In this toy's steering servo, one piece has to take the last gear stage's torque out to a crank and also tell the sensor where it stands. Use x along its axis, rearward, with 0 above the axle shaft.

An 8-tooth pinion, module 0.5, shifted +0.4, lies 14.5 mm from the axis, to the car's left and 22° above level, between x −3.7 and 1.3. It must be slowed 50:8. Travel is 62° in all: the crank hangs straight down when the car steers straight, and swings 29° to the car's left and 33° to its right. The housing's bore runs from x −3.65, where it is 6.0 across, to −20.2, where it is 5.65. The housing takes forward thrust at its rear face. The crank's hub begins at x −20.5 and has room for 4.9 mm of shaft; a 2 mm tapping screw from the front keeps it on. The potentiometer's rotor, at x 1.6 to 3.7, has a 4 mm D hole, 3.5 over its flat. Behind it the cover has a 4.3 mm bore.

Stall torque is 0.27 N m. Damp is likely. 60,000 a year.

A full 50-tooth wheel would be 25 mm across, mostly unused. 62° of travel passes 8.6 teeth, so a fan of 11 covers it with the teeth in contact at each end.

At stall the teeth carry 0.27 / 0.0125 = 22 N. Over 4 mm of face, with a form factor of 0.38, that is 28 MPa. Acetal bears this and keeps its strength when damp. Teeth, shaft and sensor drive are moulded as one piece, so no joint between them can slip.

The shaft tapers from 5.8 to 5.4 mm inside the tapered bore. Ahead of it, a 5.2 mm end with flats 4.2 apart turns the crank. An 8 mm hub takes the forward thrust. At the rear, a 4 mm D passes through the potentiometer and on into the cover. Holes from both ends, one of them the screw's pilot, keep the shaft's walls even.

The part in build123d (millimetres):

```python
"""Steering sector. z is the brief's x; x points to the car's right and y up, as the piece stands when the crank hangs straight down. Its hub bears forward on the housing and the crank rearward; its rear end turns the sensor"""

from math import acos, atan2, cos, degrees, dist, hypot, pi, radians, sin, tan
from build123d import *

STEER = 25
DRAFT = 1
FINE_DRAFT = 0.6  # ribs, bores and journals
SMALL = dict(d=2, pilot=1.6, clear=2.3, head=4.4, boss=4.6)  # holes for the 2 mm tapping screws
MODULE = 0.5
BACKLASH = 0.05
KINGPIN_V = 60
ARM_PIN = (-22, -5)  # the knuckle's post from its kingpin; the arms bend inward, so the outer unit leads the inner by 3.5 degrees at lock
POST_H = 6.5
PIVOT_L = 3.8
ROD_W = POST_H + PIVOT_L / 2  # height of drag link and tie rod above and below the shaft
SECTOR_TEETH = 50
SECTOR_SPAN = 11
STEER_SHIFT = 0.4
OUTPUT = (11, 26.5)
SECOND_WAY = 158
SECTOR_FACE, SECTOR_BACK, SECTOR_HUB, SECTOR_SHOULDER, SECTOR_END = -3.5, 0.5, 8, 1.2, 7
SENSOR = dict(r=5.5, tail=6.5, thick=2.1, rotor=6, bore=4, flat=3.5, legs=3, pitch=2.5)  # an 11 mm potentiometer with a 4 mm D hole
OUTPUT_D, OUTPUT_FLAT, CRANK_L, CRANK_U, CRANK_T = 5.6, 4.2, 18, -25.5, 3


def polar(r, angle, centre=(0, 0)):
    return centre[0] + r * cos(radians(angle)), centre[1] + r * sin(radians(angle))


def turn(point, angle, centre=(0, 0)):
    return polar(hypot(*point), degrees(atan2(point[1], point[0])) + angle, centre)


def solved(miss, low, high):
    """The angle between low and high at which a linkage closes."""
    for _ in range(50):
        middle = (low + high) / 2
        low, high = (middle, high) if miss(middle) * miss(low) > 0 else (low, middle)
    return low


def knuckle_post(side, angle):
    return turn((ARM_PIN[0], side * ARM_PIN[1]), angle, (0, side * KINGPIN_V))


def crank_pin(angle):
    return (CRANK_U - 1 - PIVOT_L / 2, *polar(CRANK_L, angle - 90, OUTPUT))


def crank_angle(right):
    return solved(lambda a: dist(crank_pin(a), (*knuckle_post(1, right), ROD_W)) - DRAG_L, -60, 60)


TIE_L = 2 * (KINGPIN_V + ARM_PIN[1])
DRAG_L = dist(crank_pin(0), (*knuckle_post(1, 0), ROD_W))
RIGHT_STEER = solved(lambda a: dist(knuckle_post(1, a), knuckle_post(-1, STEER)) - TIE_L, 0, 45)
LEFT_LOCK, RIGHT_LOCK = crank_angle(RIGHT_STEER), crank_angle(-STEER)
SECTOR_WAY = SECOND_WAY - (LEFT_LOCK + RIGHT_LOCK) / 2
CUT = Mode.SUBTRACT


def outline(*points, r=0):
    if sum(a[0] * b[1] - a[1] * b[0] for a, b in zip(points, points[1:] + points[:1])) < 0:
        points = points[::-1]
    with BuildSketch() as sketch:
        Polygon(*points, align=None)
        if r:
            fillet(sketch.vertices(), r)
    return sketch.sketch


def rect(x0, x1, y0, y1, r=0):
    return outline((x0, y0), (x1, y0), (x1, y1), (x0, y1), r=r)


def pad(sketch, z0, z1, on=Plane.XY, draft=DRAFT, edge=0, mode=Mode.ADD):
    """An extrusion from z0 that narrows toward z1 by its draft; edge rounds its far end."""
    with BuildPart() as feature:
        face = sketch.face()
        extrude(face if face.normal_at().Z > 0 else -face, abs(z1 - z0), taper=draft)
        if feature.part.center().Z * (z1 - z0) < 0:
            mirror(about=Plane.XY, mode=Mode.REPLACE)
        if edge:
            fillet(feature.faces().sort_by(Axis.Z)[-1 if z1 > z0 else 0].edges(), edge)
    add(on.offset(z0).location * feature.part, mode=mode)


def turned(profile, at=(0, 0), on=Plane.XY, mode=Mode.ADD):
    """A revolve of (radius, height) corners about the normal of a plane."""
    with BuildPart() as feature:
        revolve(Plane.XZ * outline(*profile), Axis.Z)
    add(on.location * Pos(*at) * feature.part, mode=mode)


def post(d, z0, z1, at=(0, 0), on=Plane.XY, draft=DRAFT, mode=Mode.ADD):
    """A round boss or pocket, d across at z0, that narrows toward z1."""
    turned([(0, z0), (d / 2, z0), (d / 2 - abs(z1 - z0) * tan(radians(draft)), z1), (0, z1)], at, on, mode)


def pilot(screw, mouth, floor, at=(0, 0), on=Plane.XY):
    """The cored hole that a tapping screw forms its thread in."""
    post(screw["pilot"], mouth, floor, at, on, FINE_DRAFT, CUT)


def gear(teeth, shift, some=None, hub=0):
    """Involute teeth of 20 degrees with one tooth on +x; with some, only a fan of so many."""
    pitch, involute = MODULE * teeth / 2, lambda a: tan(a) - a
    base, tip, root = pitch * cos(radians(20)), pitch + MODULE * min(1 + shift, 0.15 * teeth), pitch - MODULE * (1.25 - shift)
    half = lambda r: degrees((pi / 2 + 2 * shift * tan(radians(20)) - BACKLASH / MODULE) / teeth + involute(radians(20)) - involute(acos(min(base / r, 1))))
    start = base if base > root + 0.05 else root
    radii = (start, (start + tip) / 2, tip)
    places = [360 * k / teeth for k in (range(-(some // 2), some // 2 + 1) if some else range(teeth))]
    with BuildSketch() as sketch:
        with BuildLine():
            for a in places:
                for s in (-1, 1):
                    ThreePointArc(*[polar(r, a + s * half(r)) for r in radii])
                    if start > root:
                        Line(polar(root, a + s * half(root)), polar(start, a + s * half(root)))
                Line(polar(tip, a - half(tip)), polar(tip, a + half(tip)))
                if not some or a < places[-1]:
                    Line(polar(root, a + half(root)), polar(root, a + 360 / teeth - half(root)))
            if some:
                Polyline(polar(root, places[-1] + half(root)), (0, hub), (0, -hub), polar(root, places[0] - half(root)))
        make_face()
    return sketch.sketch


def output_flat(more=0.0):
    with BuildSketch() as sketch:
        Circle((OUTPUT_D - 0.4 + more) / 2)
        Rectangle(OUTPUT_FLAT + more, 10, mode=Mode.INTERSECT)
    return sketch.sketch


def sensor_bore(less=0.0):
    """The D of the sensor's rotor."""
    with BuildSketch() as sketch:
        Circle((SENSOR["bore"] - less) / 2)
        add(rect(SENSOR["flat"] - (SENSOR["bore"] + less) / 2, 5, -5, 5), mode=CUT)
    return sketch.sketch


shoulder = CRANK_U + CRANK_T + 2
with BuildPart() as sector:
    pad(gear(SECTOR_TEETH, -STEER_SHIFT, SECTOR_SPAN, 3), SECTOR_FACE, SECTOR_BACK, Plane.XY.rotated((0, 0, SECTOR_WAY)), 0)
    post(SECTOR_HUB, SECTOR_FACE, SECTOR_BACK)
    post(OUTPUT_D + 0.2, SECTOR_FACE, shoulder, draft=FINE_DRAFT)
    post(OUTPUT_D, SECTOR_BACK, SECTOR_SHOULDER)
    pad(sensor_bore(0.02), SECTOR_SHOULDER, SECTOR_END, draft=FINE_DRAFT, edge=0.3)
    pad(output_flat(), shoulder, CRANK_U + 0.1, draft=FINE_DRAFT)
    pilot(SMALL, CRANK_U, CRANK_U + 16)
    post(1.5, SECTOR_END, CRANK_U + 18, (-0.2, 0), draft=FINE_DRAFT, mode=CUT)

result = sector.part
```
